Take the torque of three planet gears to a wheel hub, up to 80 N m with losses left out, in either direction. The planets must be free to centre themselves, so this piece has no bearing of its own.

Datum: the plane where the planet pins' shoulders bear; distances run outward along the axle. The pins stand on a 21 mm radius, 120° apart. Their ends are 12.04 mm across and 9.5 mm long, with a 0.4 mm fillet at the shoulder, and each pushes sideways with 1,267 N. The ring gear leaves 69.7 mm across.

The wheel hub begins at 10.3 mm. Its bore is 25 mm, then narrows to an internal spline from 43.5 to 55.5 mm: 22 teeth, module 1, 20°, 21 mm inside the teeth. Outside the spline the hub is open for 32 mm across, up to a cap at 59 mm. Endways the piece may move a few tenths. Greased; 600 a year.

To float, the carrier needs a joint that turns the hub but lets it tilt a little. I put the spline as far from the planets as the hub allows, on a long stem, so a small shift at the planets is a small angle at the spline.

The whole is turned from tempered 42CrMo4. A disc 64 mm across and 10 mm thick holds the three pins in reamed 12 mm holes, 0.04 mm tight, with 5 mm of steel outside each. The press fit alone holds these overhung pins. A 0.5 mm countersink clears their fillets.

The stem is 19 mm thick, with 3 mm of air in the hub's bore. At 80 N m it sees 80,000 / 1,347 = 59 MPa in torsion. A 2.5 mm radius joins it to the disc. The spline is hobbed, 12 mm long, with a 6 mm run-out for the hob.

Beyond the spline, a groove 1.3 mm wide takes a circlip against the hub's face. With the disc 0.3 mm from the hub's other end, that fixes the carrier endways.

The model, in FreeCAD:

```python
"""Carrier."""

import math

import FreeCAD as App
import Part
from FreeCAD import Vector

EDGE = 0.5  # lead-in chamfer
MODULE, BACKLASH = 1, 0.06
SUN_Z = 12
PLANET_Z = 30
PLANET_R = MODULE * (SUN_Z + PLANET_Z) / 2
PIN_D = 12
CARRIER_X = 115
CARRIER_D = 64
CARRIER_T = 10
CARRIER_STEM = 19
CARRIER_TAIL = 3
SPLINE_Z = 22
SPLINE_L = 12
SPLINE_RUN_OUT = 6
CARRIER_CLIP = (18, 23, 1.2)
CARRIER_GROOVE = 1.3
WHEEL_BEARING, BEARING_X = (35, 72, 27), 130  # 3207: its two rows bear as if 42 apart
AXLE_SHOULDER_L = 3.5
FLANGE_T = 10
FLANGE_X = BEARING_X + WHEEL_BEARING[2] + AXLE_SHOULDER_L
WHEEL_SEAT_X = FLANGE_X + FLANGE_T
CARRIER_L = WHEEL_SEAT_X + CARRIER_TAIL - CARRIER_X


def polar(r, angle, z=0):
    return Vector(r * math.cos(math.radians(angle)), r * math.sin(math.radians(angle)), z)


def circle_of(pcd, count, first=0):
    return [polar(pcd / 2, first + 360 * k / count) for k in range(count)]


def tip_d(teeth, module=MODULE, shift=0):
    return module * (teeth + 2 + 2 * shift)


def flank(teeth, module, shift, backlash, root, tip, blend=0.3):
    """One flank of a 20 degree involute tooth as (radius, degrees off the tooth's middle), from the root to the tip."""
    pitch, pressure = module * teeth / 2, math.radians(20)
    base = pitch * math.cos(pressure)
    half = (module * (math.pi / 2 + 2 * shift * math.tan(pressure)) - backlash) / (2 * pitch) + math.tan(pressure) - pressure
    start = max(base, root / 2 + blend * module)
    radii = [start + (tip / 2 - start) * (k / 4) ** 1.3 for k in range(5)]
    points = [(r, math.degrees(half - math.tan(math.acos(base / r)) + math.acos(base / r))) for r in radii]
    return [(root / 2, points[0][1] + math.degrees(0.7 * blend * module / pitch))] + points if blend else points


def spline_through(points):
    curve = Part.BSplineCurve()
    curve.interpolate(points)
    return curve.toShape()


def pattern_of_gaps(teeth, side, back, z, length):
    """One gap, drawn from its flank and closed at the radius `back`, cut down from z and patterned round."""
    low, high = [polar(r, -a, z) for r, a in side], [polar(r, a, z) for r, a in side]
    outer = Part.makePolygon([low[-1], polar(back, -side[-1][1], z), polar(back, side[-1][1], z), high[-1]])
    root = Part.makeLine(high[0], low[0])
    wire = Part.Wire([spline_through(low)] + outer.Edges + [spline_through(high), root])
    gap = Part.Face(wire).extrude(Vector(0, 0, -length))
    return [gap.rotated(Vector(0, 0, 0), Vector(0, 0, 1), (180 + 360 * k) / teeth) for k in range(teeth)]


def tooth_gaps(teeth, z, length, module=MODULE, shift=0, backlash=BACKLASH):
    """All that a hob takes off a blank; the first tooth lies on +x."""
    tip = tip_d(teeth, module, shift)
    side = flank(teeth, module, shift, backlash, tip - 4.5 * module, tip + 0.1 * module)
    return pattern_of_gaps(teeth, [(r, 180 / teeth - a) for r, a in side], tip / 2 + 1, z, length)


PLANETS = circle_of(2 * PLANET_R, 3)
SPLINE_TIP, SPLINE_END = tip_d(SPLINE_Z), CARRIER_L - CARRIER_TAIL
STEM_FILLET = 2.5
TAIL_EDGE = 0.3


def turned_blank():
    """The turned piece, with its clip groove, from its half section."""
    disc, stem, tip, clip = CARRIER_D / 2, CARRIER_STEM / 2, SPLINE_TIP / 2, CARRIER_CLIP[0] / 2
    points = [Vector(r, 0, z) for r, z in [
        (stem, CARRIER_T + STEM_FILLET),
        (stem, SPLINE_END - SPLINE_L - SPLINE_RUN_OUT),
        (tip, SPLINE_END - SPLINE_L),
        (tip, SPLINE_END - EDGE),
        (tip - EDGE, SPLINE_END),
        (clip, SPLINE_END),
        (clip, SPLINE_END + CARRIER_GROOVE),
        (stem, SPLINE_END + CARRIER_GROOVE),
        (stem, CARRIER_L - TAIL_EDGE),
        (stem - TAIL_EDGE, CARRIER_L),
        (0, CARRIER_L),
        (0, 0),
        (disc - EDGE, 0),
        (disc, EDGE),
        (disc, CARRIER_T - EDGE),
        (disc - EDGE, CARRIER_T),
        (stem + STEM_FILLET, CARRIER_T),
    ]]
    inset = STEM_FILLET * (1 - math.sqrt(0.5))
    fillet = Part.Arc(points[-1], Vector(stem + inset, 0, CARRIER_T + inset), points[0]).toShape()
    section = Part.Face(Part.Wire(Part.makePolygon(points).Edges + [fillet]))
    return section.revolve(Vector(0, 0, 0), Vector(0, 0, 1), 360)


carrier = turned_blank()
carrier = carrier.cut(tooth_gaps(SPLINE_Z, SPLINE_END, SPLINE_L + SPLINE_RUN_OUT))
for p in PLANETS:
    carrier = carrier.cut(Part.makeCylinder(PIN_D / 2, CARRIER_L, p))
    carrier = carrier.cut(Part.makeCone(PIN_D / 2 + EDGE, PIN_D / 2, EDGE, p))

result = carrier
Part.show(result)
```
